800 a year, two per robot. They show a fitter that the forearm's roll axis is near zero, before he puts in the setting gauge.

One sits on the fixed arm housing, the other on the turning forearm. Each lies centred over a reamed 6 mm hole, which takes a pin of the gauge; the pin must go in freely with the plate in place. The two holes are 40 mm apart along the forearm, at 124 and 106 mm from its axis. Each seat is flat and at least 38 mm wide across the forearm. Toward the other plate it ends 13 mm from the hole on the housing and 11 mm on the forearm. The eye should catch an error of about 2°. Nothing loads the plates; oil mist reaches them.

Both places can take the same plate if the mark sits on one edge and the hole in the middle: one plate is simply turned round, and the two marks face each other across 20 mm.

The mark is a V notch, 6 mm wide and 4 deep. At a radius of 106 mm, 2° is 3.7 mm, more than half the notch's width, so it shows. The plate is 20 mm along the forearm, which ends 1 mm inside the tighter seat, and 30 mm across.

The hole is 6.6 mm, so only the reamed hole beneath guides the gauge's pin. As that hole is taken, the plate is bonded on. It is laser cut from 2.66 mm S235, tumbled and zinc plated, which keeps the notch sharper than paint would.

The model, in build123d:

```python
"""Sync plate."""

import math
from collections import namedtuple
from build123d import *

UP = (0, 0, 1)
FAR = (0, 1, 0)
REAR = (1, 0, 0)
ORIGIN = (0, 0, 0)
DRAFT = 1.3
SHEET = 2.66
CLEAR = {3: 3.4, 4: 4.5, 5: 5.5, 6: 6.6, 8: 9, 10: 11, 12: 13.5, 16: 17.5, 20: 22}


def rect(u0, u1, v0, v1, r=0):
    """Outlines are corners (u, v, radius); one corner alone is a circle."""
    return [(u0, v0, r), (u1, v0, r), (u1, v1, r), (u0, v1, r)]


def both_sides(half):
    return [(u, -v, *r) for u, v, *r in half] + [tuple(p) for p in half[::-1] if p[1]]


def on(axis, level, spots):
    """Points of a plane square to that axis, in space."""
    k = "xyz".index(axis)
    return [(*p[:k], level, *p[k:2]) for p in spots]


Bore = namedtuple("Bore", "way at d depth cored lead", defaults=(0, 0))  # at: the middle of its floor; cored: open as cast; lead: chamfer at the mouth
Flat = namedtuple("Flat", "way at w h depth r", defaults=(10,))  # a milled face or key seat
Groove = namedtuple("Groove", "way at d width bore")  # in a bore's wall; at: the middle of its lower flank; bore: a diameter that is clear
Turn = namedtuple("Turn", "way points cast_d")  # a turned contour (d, z), and the diameter that is clear of the casting


def facing(way, at=ORIGIN, x=None):
    return Plane(at, x_dir=x or (FAR if abs(way[0]) == 1 else REAR if way[0] == 0 else UP), z_dir=way)


def outline(corners):
    """A face on Plane.XY from corners (u, v, radius)."""
    if len(corners) == 1:
        return Face(Wire.make_circle(corners[0][2], Plane((*corners[0][:2], 0))))
    turns, edges = [], []
    for before, (u, v, r), after in zip(corners[-1:] + corners[:-1], corners, corners[1:] + corners[:1]):
        p = Vector(u, v)
        a, b = (Vector(before[:2]) - p).normalized(), (Vector(after[:2]) - p).normalized()
        half = math.acos(a.dot(b)) / 2
        turns.append((p + a * (r / math.tan(half)), p + (a + b).normalized() * (r / math.sin(half) - r), p + b * (r / math.tan(half))))
    for (start, middle, end), following in zip(turns, turns[1:] + turns[:1]):
        if (start - end).length > 1e-6:
            edges.append(Edge.make_three_point_arc(start, middle, end))
        if (end - following[0]).length > 1e-6:
            edges.append(Edge.make_line(end, following[0]))
    face = Face(Wire(edges))
    return face if face.normal_at().Z > 0 else outline(corners[::-1])


def prism(corners, axis, start, end, edge=0, draft=DRAFT, inset=0):
    """An outline drawn along an axis from start to end, with draft and a rounded far edge."""
    way = on(axis, math.copysign(1, end - start), [(0, 0)])[0]
    plane = facing(way, on(axis, start, [(0, 0)])[0])
    face = outline([(*tuple(plane.to_local_coords(Vector(p)))[:2], c[2]) for p, c in zip(on(axis, start, corners), corners)])
    if inset:
        face = Face(face.outer_wire().offset_2d(-inset))
    solid = Solid.extrude(face, (0, 0, abs(end - start)))
    if draft:
        solid = solid.draft(solid.faces().sort_by(Axis.Z)[1:-1], Plane.XY, draft)
    if edge:
        solid = solid.fillet(edge, solid.faces().sort_by(Axis.Z)[-1].edges())
    return solid.moved(plane.location)


def spun(points, plane=Plane.XY):
    """A solid of revolution about the plane's normal, from corners (d, z) or (d, z, radius)."""
    face = outline([(d / 2, z, r[0] if r else 0) for d, z, *r in points])
    return Solid.revolve(face.moved(Plane.XZ.location), 360, Axis.Z).moved(plane.location)


def sleeve(bore, d, start, end):
    return [(bore, start), (d, start), (d, end), (bore, end)]


def drill_size(holes):
    """Diameter and full depth of the drill that goes first."""
    if holes.kind == "tap":
        return round(holes.d - holes.pitch + 0.01, 1), holes.depth + 2 * holes.pitch
    return (holes.d - 0.2, holes.depth + 1) if holes.kind == "ream" else (holes.d, holes.depth)


def removed(cut):
    """The solids that one machined feature takes away."""
    if isinstance(cut, Bore):
        mouth = [(cut.d, cut.depth - cut.lead)] * bool(cut.lead) + [(cut.d + 2 * cut.lead, cut.depth)]
        return [spun([(0, 0), (cut.d, 0), *mouth, (0, cut.depth)], facing(cut.way, cut.at))]
    if isinstance(cut, Flat):
        return [prism(rect(-cut.w / 2, cut.w / 2, -cut.h / 2, cut.h / 2, cut.r), "z", 0, cut.depth, draft=0).moved(facing(cut.way, cut.at).location)]
    if isinstance(cut, Groove):
        return [spun(sleeve(cut.bore, cut.d, 0, cut.width), facing(cut.way, cut.at))]
    if isinstance(cut, Turn):
        return [spun([*cut.points, (cut.cast_d, cut.points[-1][1]), (cut.cast_d, cut.points[0][1])])]
    d, depth = drill_size(cut)
    end = [(cut.d, -cut.depth), (d, -cut.depth), (d, -depth)] if cut.kind == "tap" else [(cut.d, -depth)]
    mouth = [(cut.d + 2 * cut.lead, 0)] + [(cut.d, -cut.lead)] * bool(cut.lead)
    hole = spun([(0, 0), *mouth, *end, (0, -depth - 0.3 * d * (cut.kind != "sink" and d <= 25))])
    return [hole.moved(facing(cut.way, p).location) for p in cut.spots]


def machine(cuts):
    for cut in cuts:
        add(removed(cut), mode=Mode.SUBTRACT, clean=False)


def blank(corners, *windows):
    """A flat blank: its outline less windows and holes."""
    with BuildSketch() as flat:
        add(outline(corners))
        add([outline(w) for w in windows], mode=Mode.SUBTRACT)
    return flat.sketch


def drilled(spots, d):
    return [[(u, v, d / 2)] for u, v in spots]


def sync_plate_flat():
    """One on the housing and one on the forearm: their notches face each other at zero."""
    return blank(both_sides([(-6, 0, 0.5), (-10, 3, 0), (-10, 15, 2), (10, 15, 2)]), *drilled([(0, 0)], CLEAR[6]))


flat = sync_plate_flat()
t = SHEET
cuts = ()

with BuildPart() as piece:
    extrude(flat, t, dir=UP)
    machine(cuts)

result = piece.part
```
